- One side wall of a mower's grass bag. The two walls are alike, 333 mm apart.
- Datum: the wire at the lower corner of the bag's mouth, seen from the side; sizes run rearward and up.
- Wire frame, 7 mm thick, with corners at (0, 0), (-28, 239) and (337, 458). Sewn-on clips of 4.7 mm outside radius hold the bag to it.
- Floor and back panels are sewn along the remaining edges.
- The two walls must enclose at least 40 litres.
- The ground is 102 mm below the datum at the lowest cut. The operator's feet need everything beyond 500 mm rearward.
- Air must pass out through the wall while the grass stays in. Wet grass, 120 N in the whole bag.
- 100,000 a year.

Three corners follow the wire; only the fourth, low at the rear, is mine to place. I set it at (405, 80). That stays 90 mm clear of the operator's feet, and the floor rises to the rear, so the bag clears bumps. Between these corners lie about 0.126 m², and 0.126 x 0.333 m gives 42 litres.

The material is a 1 mm fabric open enough to let the air out. A flat panel with straight edges can be cut on a steel-rule die, many layers at a time, and sewn without gathering. The lower and the rear edge each have a margin of 10 mm, which is turned in and stitched to the floor and the back. Cut at the finished edge, the panel would only butt against those two and leave no cloth to sew through. The margins stop where the rounding of the corners starts, and the notch that this leaves between them, low at the rear, lets each fold by itself. The program has the panel flat, as the die cuts it.

Each finished edge lies 4.7 mm outside the line between its corners, which along the frame is level with the outside of the clips, so the cloth is not pulled short at the wire. The corners are rounded with the same 4.7 mm. The panel has no hand, so one die serves both sides.

The part in CadQuery (millimetres):

```python
"""Bag side, in the mower's side view: x runs rearward and y up, from the ground under the blade's axis. The brief's datum is at (426.6, 101.8)."""

import cadquery as cq

FLAP_HINGE = (310, 275)
SHUT_ANGLE = -59
FLAP_SKIRT = 6
SHUT = cq.Location((0, *FLAP_HINGE), (1, 0, 0), SHUT_ANGLE) * cq.Location((0, 0, FLAP_SKIRT))  # the mower's sloping rear face, which the bag's mouth meets
LID_ORIGIN, LID_ANGLE = (391, 329), 31
LID = cq.Location((0, *LID_ORIGIN), (1, 0, 0), LID_ANGLE)
FRAME_D = 7
FRAME_Z = 6
CLOTH_T = 1
FRAME_Y = (12, 438)
CLIP_R = FRAME_D / 2 + 1.2
SEAM_W = 10  # turned in and stitched to the floor and the back


def on_side(place, y, z):
    """Where a point of a tilted frame lies in the side view."""
    return (place * cq.Location((0, y, z))).toTuple()[0][1:]


MOUTH_FOOT = on_side(SHUT, 208.5, CLIP_R)  # the wire's lower corner, the brief's datum; its clip leans on the mower's rear face
BAG_CORNERS = [MOUTH_FOOT, *[on_side(LID, y, FRAME_Z) for y in FRAME_Y], (832, 182)]

result = (
    cq.Workplane("XY")
    .polyline(BAG_CORNERS)
    .close()
    .offset2D(CLIP_R, "intersection")
    .extrude(CLOTH_T)
    .edges("|Z")
    .fillet(CLIP_R + 0.01)
)

# The seam margins of the rear and the lower edge, flat as cut; they end at the corners' rounding, which leaves a notch between them
for start, end in ((BAG_CORNERS[2], BAG_CORNERS[3]), (BAG_CORNERS[3], BAG_CORNERS[0])):
    along = cq.Vector(*end) - cq.Vector(*start)
    margin = cq.Workplane(cq.Plane((*start, 0), along, (0, 0, 1))).rect(along.Length, CLIP_R + SEAM_W, centered=False).extrude(CLOTH_T)
    result = result.union(margin)
```
